This part closes the front of a positioner's drive housing and carries its slewing ring. Datum: turning axis, front face; (across, up) in mm.

- Ring: seat 660 diameter; 12 M16 on 606, from 15°; 10 mm dowels level on that circle; grease ports on it, 30° either side of straight down.
- Two gearheads behind: 435 from the axis, 15° either side of straight down; pilot 130, six M12 on 180.
- Grease brush: M8 × 1 at (0, −405.5), both faces.
- Earth brushes: 46 mm bodies at (±190, 0), M8 38 above and below.
- Guard: M8 clearance at (±235, 362), (±200, −535); M8 threads at (±150, 385), (±300, −300).
- Gauge pin: 7 mm at (0, 250).
- Housing: 700 wide; floor's top at −803, roof's top at 310.

Load: 14 kN, 15 kNm bending, 4,000 Nm torque. Welding shop; 20 a year.

Everything that must line up sits on this one plate: ring, pinions and guard. I make it a single S235 plate, cut to outline, welded into the housing and then milled flat for the ring.

Bending loads the ring's screws most: 4 × 15,000/(12 × 0.606) = 8.3 kN on the worst one. The M16 screws enter the 29 mm plate by 27 mm, or 1.7 diameters, and 30 mm stock leaves 1 mm to mill.

The ring's seat reaches 330 mm above the axis and the guard's screws 385 mm, but the roof ends at 310. So the plate rises to a 430 mm wide peak at 415 mm, with sloping shoulders down to the housing's corners.

The gearhead centres are 225 mm apart. Their 130 mm bores and the ring's dowel holes are finished in one set-up, because the distance between them sets the tooth mesh.

CAD program (CadQuery, mm):

```python
"""Head front."""

import math
import cadquery as cq


def sin(angle):
    return math.sin(math.radians(angle))


def cos(angle):
    return math.cos(math.radians(angle))


def ring_of(d, count, start=0, centre=(0, 0)):
    """Points evenly spaced on a circle of diameter d."""
    return [(centre[0] + d / 2 * cos(start + 360 * k / count), centre[1] + d / 2 * sin(start + 360 * k / count)) for k in range(count)]


def grid_of(us, vs):
    return [(u, v) for u in us for v in vs]


def both(size, middle=0):
    return (middle - size, middle + size)


CLEAR = {3: 3.4, 4: 4.5, 5: 5.5, 6: 6.6, 8: 9, 10: 11, 12: 13.5, 16: 17.5, 20: 22, 24: 26}
GAUGE_HOLE = 7
GREASE_THREAD = 8
GREASE_PITCH = 1
GREASE_DEPTH = 12
LUBE_BRUSH, BRUSH_GAP = (30, 60), 0.5  # spreads grease on a ring's teeth; its bristles reach into them, and are drawn short of their tips
BED_Z0 = 90
CHANNEL_H = 200
RAIL_PAD_T = 20
CHANNEL_TOP = BED_Z0 + CHANNEL_H
BED_TOP = CHANNEL_TOP + RAIL_PAD_T
BLOCK_H = 48
CARRIAGE_T = 19
CARRIAGE_Z = BED_TOP + BLOCK_H
AXIS_Z = 1200
STOCK_BOTTOM = CARRIAGE_Z + CARRIAGE_T - AXIS_Z
STOCK_HALF = 350
STOCK_TOP = 310
FRONT_T, FRONT_PEAK, FLOOR_T = 29, (215, 415), 20
RING_MODULE = 6
PINION_TEETH = 17
HEAD_TEETH = 128
STOCK_RING_CIRCLES = (606, 706)
STOCK_RING_INNER = ring_of(STOCK_RING_CIRCLES[0], 12, 15)
RING_DOWEL, INNER_DOWELS = 10, ring_of(STOCK_RING_CIRCLES[0], 2)  # they locate each ring on its stock, and faceplate and adapter on the ring
STOCK_PORT_BEARINGS = (30, -30)  # each raceway is greased from inside its stock, by the door; from straight down
STOCK_PORTS = [(STOCK_RING_CIRCLES[0] / 2 * sin(a), -STOCK_RING_CIRCLES[0] / 2 * cos(a)) for a in STOCK_PORT_BEARINGS]
HEAD_PINION_R, WORK_BEARINGS = RING_MODULE * (HEAD_TEETH + PINION_TEETH) / 2, (15, -15)
HEAD_PINIONS = [(HEAD_PINION_R * sin(a), -HEAD_PINION_R * cos(a)) for a in WORK_BEARINGS]
HEAD_BRUSH = (0, -RING_MODULE * (HEAD_TEETH + 2) / 2 - LUBE_BRUSH[0] / 2 - BRUSH_GAP)
GEARHEAD_PILOT = 130
GEARHEAD_SCREWS = ring_of(180, 6, 30)
WORK_GAUGE = (0, 250)
BRUSHES, BRUSH_SCREWS = grid_of(both(190), [0]), grid_of([0], both(38))
GUARD_POSTS = [(235, 362), (200, -535)]
GUARD_SCREWS = [(side * y, z) for side in (-1, 1) for y, z in GUARD_POSTS]
GUARD_BACK_SCREWS = grid_of(both(150), [385]) + grid_of(both(300), [-300])


def about(centre, points):
    return [(centre[0] + u, centre[1] + v) for u, v in points]


STOCK_DECK = STOCK_BOTTOM + FLOOR_T


def make_stock_front():
    shoulder = [(STOCK_HALF, STOCK_DECK), (STOCK_HALF, STOCK_TOP), FRONT_PEAK]
    gearhead_screws = [p for at in HEAD_PINIONS for p in about(at, GEARHEAD_SCREWS)]
    brush_screws = [p for at in BRUSHES for p in about(at, BRUSH_SCREWS)]
    front = (
        cq.Workplane("YZ")
        .polyline(shoulder + [(-y, z) for y, z in shoulder[::-1]])
        .close()
        .extrude(-FRONT_T)
        .pushPoints(STOCK_RING_INNER).circle(16 / 2).cutBlind(-FRONT_T)
        .pushPoints(INNER_DOWELS).circle(RING_DOWEL / 2).cutBlind(-FRONT_T)
        .pushPoints(HEAD_PINIONS).circle(GEARHEAD_PILOT / 2).cutBlind(-FRONT_T)
        .pushPoints(gearhead_screws).circle(12 / 2).cutBlind(-FRONT_T)
        .pushPoints(GUARD_SCREWS).circle(CLEAR[8] / 2).cutBlind(-FRONT_T)
        .pushPoints(BRUSHES).circle(48 / 2).cutBlind(-FRONT_T)
        .pushPoints(brush_screws + GUARD_BACK_SCREWS).circle(8 / 2).cutBlind(-FRONT_T)
        .pushPoints([WORK_GAUGE]).circle(GAUGE_HOLE / 2).cutBlind(-FRONT_T)
        # A thread for a nipple, fitting or brush; its tap drill goes right through the wall.
        .pushPoints(STOCK_PORTS + [HEAD_BRUSH]).circle((GREASE_THREAD - GREASE_PITCH) / 2).cutBlind(-FRONT_T)
        .pushPoints([HEAD_BRUSH]).circle(GREASE_THREAD / 2).cutBlind(-GREASE_DEPTH)
    )
    back_threads = (
        cq.Workplane("YZ", origin=(-FRONT_T, 0, 0))
        .pushPoints(STOCK_PORTS + [HEAD_BRUSH])
        .circle(GREASE_THREAD / 2)
        .extrude(GREASE_DEPTH)
    )
    return front.cut(back_threads)


result = make_stock_front()
```
